Please design the link between shoulder and elbow of a welding robot, 1,500 a year. Sizes in mm from the shoulder axis; "right" is measured from the robot's middle plane.

- Shoulder reducer: flange face 72 right, 150 spigot, sixteen M8 threads on a 168 circle, not all needed.
- Elbow reducer: axis 580 up, face 66 right; 90 spigot, six M10 threads on a 62 circle, 8 dowel at 31 radius, straight ahead of the axis and midway between two threads.
- The link closes in the grease of both reducers. The shoulder's has an O-ring on its spigot; the elbow's needs one of 42 × 2 under its face, inside the screws. Each needs an M8 grease plug.
- Shoulder housing: 104 radius, ends 66 right.
- A 42 conduit runs up the link in two clips, each with two M5 threads 42 apart. They must be reachable.
- Buffers with M8 studs, 108 right: front one 38 ahead and 482 up, rear one 89 behind and 522 up.

Torque peaks: shoulder 1440 N m, elbow 412 N m. Everything beyond the elbow weighs 510 N and hangs in the middle plane. Keep it light; spatter.

The load hangs in the middle plane while this link stands about 136 mm beside it. With the arm level, that twists it by 510 × 0.136 = 69 N m, so I want a closed box.

Halfway up, the box is 137 mm deep and 77 mm wide, with walls of 8 to 12 mm. Even the full 1440 N m gives only about 12 MPa there; stiffness rules. The hollow, 57 × 116 mm, doubles as the conduit's tunnel, open toward the right at both ends.

A cored shape like this is a sand casting, in A356 for low weight. Hubs, spigot seats and buffer pads are milled.

The box's side ribs cover four of the sixteen shoulder screws. I use the other twelve, in 17 mm counterbores that take hard washers, because aluminium yields under bare heads.

A 54 × 74 mm window between the clips lets fingers in. A recess 3 mm deep round it takes a flush cover.

The model, in FreeCAD:

```python
"""Lower arm."""

import math

import FreeCAD as App
import Part
from FreeCAD import Vector

UP = (0, 0, 1)
DOWN = (0, 0, -1)
AHEAD = (1, 0, 0)
BACK = (-1, 0, 0)
LEFT = (0, 1, 0)
RIGHT = (0, -1, 0)


def spot(way, level, a=0, b=0):
    """The point at level on the axis of way; a and b are its other two coordinates, in the order x, y, z."""
    if way[0]:
        return Vector(level, a, b)
    if way[1]:
        return Vector(a, level, b)
    return Vector(a, b, level)


def polar(radius, angle):
    return radius * math.cos(math.radians(angle)), radius * math.sin(math.radians(angle))


def ring(d, count, start=0, centre=(0, 0)):
    return [(centre[0] + a, centre[1] + b) for a, b in (polar(d / 2, start + 360 * k / count) for k in range(count))]


def grid(first, second):
    return [(a, b) for a in first for b in second]


def rect(a0, a1, b0, b1, r=0):
    return [(a0, b0, r), (a1, b0, r), (a1, b1, r), (a0, b1, r)]


def outline(origin, x_dir, y_dir, corners):
    """A wire through corners (a, b), or (a, b, radius) where the corner is rounded."""
    points, ends = [origin + x_dir * c[0] + y_dir * c[1] for c in corners], []
    for k, corner in enumerate(corners):
        p, r = points[k], corner[2] if len(corner) > 2 else 0
        if not r:
            ends.append((p,))
            continue
        back = (points[k - 1] - p).normalize()
        on = (points[(k + 1) % len(points)] - p).normalize()
        half = math.acos(max(-1, min(1, back.dot(on)))) / 2
        middle = (back + on).normalize()
        ends.append((p + back * (r / math.tan(half)), p + middle * (r / math.sin(half) - r), p + on * (r / math.tan(half))))
    edges = []
    for here, ahead in zip(ends, ends[1:] + ends[:1]):
        if len(here) == 3:
            edges.append(Part.Arc(*here).toShape())
        if (ahead[0] - here[-1]).Length > 1e-4:
            edges.append(Part.LineSegment(here[-1], ahead[0]).toShape())
    return Part.Wire(edges)


def sketch(way, level, corners):
    """An outline on the plane that faces way, given in the piece's own coordinates."""
    return outline(spot(way, level), spot(way, 0, 1, 0), spot(way, 0, 0, 1), corners)


def prism(way, level, corners, height):
    return Part.Face(sketch(way, level, corners)).extrude(Vector(*way) * height)


def spin(way, origin, profile, side=None):
    """Revolves a profile of (radius, height) about way, starting from the given side."""
    side = side or (LEFT if way[0] else AHEAD)
    axis = Vector(*way)
    return Part.Face(outline(origin, Vector(*side), axis, profile)).revolve(origin, axis, 360)


def lump(way, level, corners, far_corners, depth):
    """A drafted block that stands on its outline."""
    return Part.makeLoft([sketch(way, level, corners), sketch(way, level + depth * sum(way), far_corners)], True, True)


PITCH = {3: 0.5, 4: 0.7, 5: 0.8, 6: 1, 8: 1.25, 10: 1.5, 12: 1.75}  # ISO 261 coarse
TAP_DRILL = {3: 2.5, 4: 3.3, 5: 4.2, 6: 5, 8: 6.8, 10: 8.5, 12: 10.2}
CLEARANCE = {3: 3.4, 4: 4.5, 5: 5.5, 6: 6.6, 8: 9, 10: 11, 12: 13.5}  # ISO 273 medium
COUNTERBORE = {3: 6, 4: 7.5, 5: 10, 6: 11, 8: 14, 10: 17.5}
DRILL_POINT = 140
LEAD_IN = 0.6  # chamfer on seats and spigots


def drilled(way, level, at, d, depth, thread=0, thread_depth=0, sink=()):
    """Drilled holes. Each place lies on the face that they start from; sink is the diameter and height of a counterbore over it."""
    r = d / 2
    profile = [(0, -depth - r / math.tan(math.radians(DRILL_POINT / 2))), (r, -depth)]
    if thread:
        profile += [(r, -thread_depth), (thread / 2, -thread_depth)]
        r = thread / 2
    wide, high = sink or (2 * r, 0.5)
    if sink:
        profile += [(r, 0), (wide / 2, 0)]
    profile += [(wide / 2, high), (0, high)]
    return [spin(way, spot(way, level, *p), profile) for p in at]


def bolt_holes(way, level, at, size, grip, sunk, sink_d=0):
    return drilled(way, level, at, CLEARANCE[size], grip + 1, sink=(sink_d or COUNTERBORE[size], sunk))


def tapped(way, level, at, size, length):
    return drilled(way, level, at, TAP_DRILL[size], length + 3 * PITCH[size], size, length)


def zero_hole(way, level, a, b, depth=7):
    """Each axis has one on either link; at zero a gauge with two pins enters both."""
    return drilled(way, level, [(a, b)], 3, depth)


def seat(way, mouth, floor, d, centre=(0, 0), fits=False):
    """A round recess under its mouth. One that fits is finished to H7 and has a lead-in."""
    r, depth = d / 2, abs(mouth - floor)
    lead = [(r, -LEAD_IN), (r + LEAD_IN, 0)] if fits else [(r, 0)]
    return [spin(way, spot(way, mouth, *centre), [(0, -depth), (r, -depth), *lead, (0, 0)])]


def ring_seat(way, level, bore, centre=(0, 0), spare=0.4):
    """For an O-ring of that bore, which the grease presses outward; one that lies round a spigot needs more room to spare."""
    return seat(way, level, level - SQUEEZED * sum(way), bore + 2 * CORD + spare, centre)


def machine(piece, *features):
    """Cuts flats, seats and holes into the piece."""
    for feature in features:
        for tool in feature:
            piece = piece.cut(tool)
    return piece


ARM_LENGTH = 580
DRAFT = 1.2  # sand castings and mouldings
STOCK = 3  # on cast faces that are machined
SLOT_PLAY, SLOT_RUN = 0.04, 0.5  # of a dowel in its slot: across, and to each end
COVER_T = 3  # plates and moulded walls
CORD, SQUEEZED = 2, 1.5  # O-rings between flat faces

J3_CENTRE = (0, ARM_LENGTH)

# J2 is the shoulder, and J3 the elbow
J2_FLANGE = 56
J2_BODY_D = 150  # the case's spigot
J2_CASE_BOLTS = ring(168, 16, 11.25)
J3_NOSE_D = 90  # the carrier's spigot
J3_CARRIER_BOLTS = ring(62, 6, 30, J3_CENTRE)
J3_DOWEL_D, J3_DOWEL_LENGTH, J3_DOWEL_RADIUS = 8, 20, 31  # ISO 2338
PILOT = 3
J3_RING = 42
WASHER = (10.5, 20, 2)  # ISO 7089 M10, under the J3 carrier's screws
CASE_WASHER = (8.4, 16, 1.6)  # ISO 7089 M8, 300 HV, under the J2 case's screws


def dowel_slot(way, level, centre):
    """It runs along the radius: the spigot alone centres the carrier, and the dowel only clocks it."""
    r, deep = (J3_DOWEL_D + SLOT_PLAY) / 2, J3_DOWEL_LENGTH / 2 + 1
    a, b = centre[0] + J3_DOWEL_RADIUS, centre[1]
    return [prism(way, level - deep * sum(way), rect(a - r - SLOT_RUN, a + r + SLOT_RUN, b - r, b + r, r), deep)]


J2_FACE = -16
ARM_PARTING = -108
ARM_ROWS = [(-52, -76, 76, -99, -79, 5), (0, -90, 84, -112, -78, 9), (50, -96, 73, -138, -78, 12), (100, -104, 52, -161, -82, 14),
            (150, -109, 36, -173, -94, 15), (200, -110, 30, -175, -98, 15), (255, -110, 28, -175, -98, 15), (310, -110, 27, -175, -98, 15),
            (365, -110, 26, -175, -98, 15), (415, -109, 25, -175, -96, 15), (465, -104, 30, -163, -82, 14), (515, -91, 41, -139, -70, 12),
            (565, -75, 54, -113, -68, 9), (612, -54, 46, -97.5, -68, 5)]
ARM_OPENINGS = [[(-60, -110), (52, -110), (62, 0, 80), (48, 62, 80), (11, 135, 14), (-79, 135, 14), (-72, 0, 80)],
                [(-89, 445, 16), (7, 445, 16), (24, 520, 80), (42, 580, 80), (42, 660), (-46, 660), (-54, 580, 80), (-70, 520, 80)],
                rect(-70, -16, 268, 342, 14)]  # the last lies under the cover, and opens onto the conduit between its clips
ARM_COVER, ARM_COVER_SCREWS = rect(-94, 8, 186, 420, 11), grid((-85, -1), (196, 303, 410))
ARM_TUNNEL = [(-70, 110), (2, 110), (2, 146, 20), (19, 190, 40), (15, 400, 40), (-1, 432, 20), (-1, 470), (-76, 470), (-79, 434, 20), (-99, 400, 40), (-99, 190, 40), (-71, 146, 20)]
ARM_HUB_FACE, ARM_FLOOR, ARM_ROOF, ARM_OUTER = -96, -107, -164, -175
ARM_FLOOR_LINE = [(-210, -120), (ARM_HUB_FACE, -120), (ARM_HUB_FACE, 105, 150), (ARM_FLOOR, 165, 150), (ARM_FLOOR, 440, 120), (ARM_HUB_FACE, 520, 120), (ARM_HUB_FACE, 670), (-210, 670)]
ARM_BRIDGE = [(-215, 100), (-154, 100), (ARM_ROOF, 180, 20), (ARM_ROOF, 410, 20), (-154, 480), (-215, 480)]
ARM_J2_FACE, ARM_HUB_R, ARM_TOP_R = J2_FACE - J2_FLANGE, 100, 76
J3_FACE = -66
FRONT_BUMPER, REAR_BUMPER = (38, ARM_PARTING, 482), (-89, ARM_PARTING, 522)
CLIP_X = -45
CLIP_ZS = (245, 365)
ARM_CLIP_SCREWS = grid((CLIP_X - 21, CLIP_X + 21), CLIP_ZS)
ARM_J2_SEATS = [seat(LEFT, ARM_J2_FACE + STOCK + 1, ARM_J2_FACE, 2 * ARM_HUB_R + 24), seat(LEFT, ARM_J2_FACE, -84, J2_BODY_D, fits=True)]
ARM_J3_SEATS = [seat(LEFT, J3_FACE + PILOT + STOCK + 1, J3_FACE + PILOT, 2 * ARM_TOP_R + 10, J3_CENTRE), seat(LEFT, J3_FACE + PILOT, J3_FACE, J3_NOSE_D, J3_CENTRE, True),
                ring_seat(LEFT, J3_FACE, J3_RING, J3_CENTRE)]
ARM_BOLTS = [at for k, at in enumerate(J2_CASE_BOLTS) if k not in (1, 2, 6, 7)]  # four lie under the ribs
ARM_CASE_HOLES = bolt_holes(RIGHT, -87, ARM_BOLTS, 8, ARM_J2_FACE + 87, 75, CASE_WASHER[1] + 1)
ARM_CARRIER_HOLES = bolt_holes(RIGHT, -85, J3_CARRIER_BOLTS, 10, J3_FACE + 85, 40, WASHER[1] + 1)
ARM_DOWEL_SLOT = dowel_slot(LEFT, J3_FACE, J3_CENTRE)
ARM_ZERO_HOLES = [zero_hole(AHEAD, ARM_HUB_R + 3, -84, 0), zero_hole(BACK, -ARM_TOP_R, J3_FACE - 4, ARM_LENGTH)]
ARM_GREASE_HOLES = [drilled(RIGHT, ARM_HUB_FACE, [centre], TAP_DRILL[8], depth, 8, length) for centre, depth, length in (((0, 0), 18, 13), (J3_CENTRE, 26, 11))]
ARM_CLIP_HOLES = bolt_holes(RIGHT, ARM_OUTER + 5, ARM_CLIP_SCREWS, 5, ARM_ROOF - ARM_OUTER - 5, 6)
ARM_COVER_RECESS = [prism(RIGHT, ARM_OUTER + COVER_T, ARM_COVER, 5)]
ARM_COVER_HOLES = tapped(RIGHT, ARM_OUTER + COVER_T, ARM_COVER_SCREWS, 4, ARM_ROOF - ARM_OUTER - COVER_T + 2)
ARM_BUMPERS = {AHEAD: FRONT_BUMPER, BACK: REAR_BUMPER}
ARM_BUMPER_PADS = [prism(LEFT, y - 19, rect(*sorted((x, x + 24 * way[0])), z - 28, z + 28, 11), 56) for way, (x, y, z) in ARM_BUMPERS.items()]
ARM_BUMPER_HOLES = [tapped(way, at[0], [at[1:]], 8, 13) for way, at in ARM_BUMPERS.items()]


def arm_section(z, rear, front, outer, inner, edge):
    """A rounded box that is widest at the parting."""
    back = min(9, (inner - outer) * 0.35)
    widest = min(max(ARM_PARTING, outer + edge + 3), inner - back - 1)
    lean, tuck = ((widest - outer) * math.tan(math.radians(2)), (inner - widest) * math.tan(math.radians(2)))
    return sketch(UP, z, [(rear + lean, outer, edge), (front - lean, outer, edge), (front, widest), (front - tuck, inner, back), (rear + tuck, inner, back), (rear, widest)])


def arm_outside():
    arm = Part.makeLoft([arm_section(*row) for row in ARM_ROWS], True, False, False, 8)
    # each boss starts its turn on the side that lies within the arm
    arm = arm.fuse(spin(RIGHT, Vector(0, 0, 0),
                        [(0, -ARM_J2_FACE - STOCK + 9), (J2_BODY_D / 2 - 6, -ARM_J2_FACE - STOCK + 9, 3), (J2_BODY_D / 2 - 4, -ARM_J2_FACE - STOCK),
                         (ARM_HUB_R - 0.6, -ARM_J2_FACE - STOCK), (ARM_HUB_R, -ARM_HUB_FACE - 0.5, 3), (0, -ARM_HUB_FACE - 0.5)], UP))
    arm = arm.fuse(spin(RIGHT, spot(RIGHT, 0, *J3_CENTRE),
                        [(0, -J3_FACE - PILOT - STOCK), (ARM_TOP_R - 0.5, -J3_FACE - PILOT - STOCK), (ARM_TOP_R, 78, 6),
                         (58, -ARM_HUB_FACE + 0.5, 6), (0, -ARM_HUB_FACE + 0.5)], DOWN))
    for way, at in ARM_BUMPERS.items():
        arm = arm.fuse(spin(way, Vector(*at), [(0, -22), (17.5, -22), (16.5, 1.5), (0, 2.5)], (0, 0, way[0])))
    t = 19 * math.tan(math.radians(DRAFT))
    arm = arm.fuse(lump(LEFT, -93, rect(ARM_HUB_R - 8, ARM_HUB_R + 3, -26, 12, 2),
                        rect(ARM_HUB_R - 8 + t, ARM_HUB_R + 3 - t, -26 + t, 12 - t, 2 - t), 19))  # J2 zero mark
    arm = arm.removeSplitter()
    for centre, floor, r in (((0, 0), -86, 24), (J3_CENTRE, J3_FACE - 6, 18)):  # grease rooms
        arm = arm.cut(spin(LEFT, spot(LEFT, floor, *centre), [(0, 0), (r, 0, 3), (r + 1.5, 22), (0, 22)]))
    return arm


def arm_room():
    channel = prism(RIGHT, -80, ARM_TUNNEL, 110)
    channel = channel.cut(prism(AHEAD, -120, ARM_BRIDGE, 240))
    for opening in ARM_OPENINGS:
        channel = channel.fuse(prism(RIGHT, -80, opening, 110))
    channel = channel.removeSplitter()
    return channel.common(prism(AHEAD, -120, ARM_FLOOR_LINE, 240)).removeSplitter()


arm = arm_outside().cut(arm_room())
arm = machine(arm, *ARM_J2_SEATS, *ARM_J3_SEATS, ARM_BUMPER_PADS, ARM_COVER_RECESS, ARM_COVER_HOLES)
arm = machine(arm, ARM_CASE_HOLES, ARM_CARRIER_HOLES, ARM_DOWEL_SLOT, *ARM_GREASE_HOLES, ARM_CLIP_HOLES, *ARM_BUMPER_HOLES, *ARM_ZERO_HOLES)

result = arm.removeSplitter()
Part.show(result)
```
